- Grips a plastic solder feed tube, 3 mm outside, against a flat arm, so that the loop below it keeps its length.
- Solder wire up to 1 mm slides inside and must not be pinched.
- The arm's face is 13 mm high. It has two M3 threads 12 mm apart on a level line, and the tube runs vertically midway between them.
- The tube moves with a robot's head all day and is sometimes tugged.
- It must open with a hex key when the tube is replaced.
- One per robot, so 400 a year.

The grip should come from a fixed squeeze and not from how hard someone turns the screws. So the clamp is a small block with a groove slightly shallower than the tube: 3 mm wide and 2.7 mm deep. When the block sits flat on the arm, the tube is pressed by 0.3 mm and no further, and the wire still runs.

The block is 13 mm high to match the arm, 22 mm long and 6 mm thick, which leaves 3.3 mm of metal over the groove. Two 3.4 mm holes stand 6 mm either side of the tube, with 2.8 mm between each hole and the groove.

It is milled from 6061-T6 bar, tumbled to take the sharp edges off, and anodised. The groove runs straight through, so one pass of a 3 mm cutter can make it.

CAD program (build123d, mm):

```python
"""Tube clamp, drawn lying down: z = 0 is the face on the arm, and the tube, vertical on the robot, runs along x."""

from build123d import *

CLEAR = {3: 3.4, 4: 4.5, 5: 5.5, 6: 6.6, 8: 9}
TUBE_CLAMP = (13, 22, 6)
TUBE_CLAMP_HOLES = (-6, 6)
TUBE_D = 3
TUBE_GROOVE = 2.7
UP = (0, 0, 1)
STAND, HANG = (Align.CENTER, Align.CENTER, Align.MIN), (Align.CENTER, Align.CENTER, Align.MAX)


def facing(points, out):
    """A place at each point, its z pointing out of the metal."""
    return [Plane(point, z_dir=out).location for point in points]


def level(points, z, out=UP):
    return facing([(x, y, z) for x, y in points], out)


def drill(places, d, depth):
    with Locations(*places):
        Cylinder(d / 2, depth, align=HANG, mode=Mode.SUBTRACT)


with BuildPart() as clamp:
    Box(*TUBE_CLAMP, align=STAND)
    Box(TUBE_CLAMP[0], TUBE_D, TUBE_GROOVE, align=STAND, mode=Mode.SUBTRACT)
    drill(level([(0, v) for v in TUBE_CLAMP_HOLES], TUBE_CLAMP[2]), CLEAR[3], TUBE_CLAMP[2])

result = clamp.part
```
